In the first mesh of a servo, this wheel is driven by a brass pinion of 13 teeth, module 0.3 and profile shift +0.4, on a motor that reaches 18,500 rpm; the axes are 9.6 mm apart and the reduction is 3.92 to 1. It passes up to 0.047 N·m at stall to a steel pinion of 12 teeth, module 0.3 and shift +0.4, whose end is turned down to 3.8 mm to be gripped by the wheel. Measured from the deck below, the next wheel passes over at 1.75 mm. The axes sit in mouldings and scatter slightly, the servo works from -10 to 45 °C, and 20,000 wheels are needed a year.

This mesh is the fastest and the least loaded, so a light wheel that runs quietly on brass matters more than strength. I mould it in acetal. The ratio gives 51 teeth, and a shift of -0.4 cancels the pinion's and keeps the 9.6 mm centres.

The wheel is 1.3 mm thick, which leaves 0.45 mm of the height for running gaps. At stall the teeth carry 47 / 7.65 = 6.1 N, or 16 MPa on module times width; with the tooth form I expect about 47 MPa.

Each tooth is thinned by 0.04 mm, because acetal swells with heat and the centres scatter. The hole copies the 12 teeth of the pinion's end, 0.03 mm tight, so the torque goes through teeth and doesn't rely on a press fit that creeps. A flat wheel lets teeth and hole be cut in one mould half.

The part in CadQuery (millimetres):

```python
"""First wheel. Its underside is at z = 0, which lies 0.25 mm above the deck."""

import math
import cadquery as cq


class Teeth:
    def __init__(self, module, count, shift, thinning, topping=0):
        self.module = module
        self.count = count
        self.shift = shift
        self.thinning = thinning
        self.topping = topping


shift, pressure_angle = 0.4, 20
metal_thinning = 0.02
acetal_thinning = 0.04
first_wheel_teeth = Teeth(0.3, 51, -shift, acetal_thinning)
first_pinion_teeth = Teeth(0.3, 12, shift, metal_thinning)


def tip_d(teeth):
    return round(teeth.module * (teeth.count + 2 + 2 * teeth.shift) - 2 * teeth.topping, 2)


def root_d(teeth):
    return round(teeth.module * (teeth.count - 2.5 + 2 * teeth.shift), 2)


acetal_press = 0.03
first_wheel_t = 1.3
first_spigot_d = 3.8


def polar(r, angle):
    return r * math.cos(angle), r * math.sin(angle)


def flank(teeth, outer_d=None, steps=4):
    """Radius and half the tooth's angle, up one involute flank."""
    module, count, x, thinning = teeth.module, teeth.count, teeth.shift, teeth.thinning
    alpha = math.radians(pressure_angle)
    base = module * count / 2 * math.cos(alpha)
    half = (math.pi / 2 + 2 * x * math.tan(alpha) - thinning / module) / count + math.tan(alpha) - alpha
    rolls = [math.sqrt(max((d / 2 / base) ** 2 - 1, 0)) for d in (root_d(teeth), outer_d or tip_d(teeth))]
    rolls = [rolls[0] + (rolls[1] - rolls[0]) * k / steps for k in range(steps + 1)]
    return [(base * math.hypot(1, t), half - t + math.atan(t)) for t in rolls]


def gear_outline(teeth):
    """A spur gear with a tooth on +x."""
    side, root, pitch = flank(teeth), root_d(teeth) / 2, 2 * math.pi / teeth.count
    (foot, foot_half), (tip, tip_half) = side[0], side[-1]
    outline = cq.Workplane("XY").moveTo(*polar(root, -foot_half))
    for at in (k * pitch for k in range(teeth.count)):
        rising = [polar(r, at - half) for r, half in side]
        falling = [polar(r, at + half) for r, half in reversed(side)]
        if foot > root + 1e-3:
            outline = outline.lineTo(*rising[0])
        outline = (
            outline.spline(rising[1:], includeCurrent=True)
            .threePointArc(polar(tip, at), polar(tip, at + tip_half))
            .spline(falling[1:], includeCurrent=True)
        )
        if foot > root + 1e-3:
            outline = outline.lineTo(*polar(root, at + foot_half))
        outline = outline.threePointArc(polar(root, at + pitch / 2), polar(root, at + pitch - foot_half))
    return outline.close()


def hub_hole(teeth, spigot_d, press):
    """Corners of the toothed hole that grips a pinion's spigot."""
    side = flank(teeth, spigot_d, steps=2)
    side = [(root_d(teeth) / 2, side[0][1]), *side[1:]]
    tooth = [(r, -half) for r, half in side] + side[::-1]
    return [polar(r - press / 2, 2 * math.pi * k / teeth.count + half) for k in range(teeth.count) for r, half in tooth]


teeth = first_wheel_teeth
thickness = first_wheel_t
pinion_teeth = first_pinion_teeth
spigot_d = first_spigot_d
press = acetal_press

result = (
    gear_outline(teeth)
    .polyline(hub_hole(pinion_teeth, spigot_d, press))
    .close()
    .extrude(thickness)
)
```
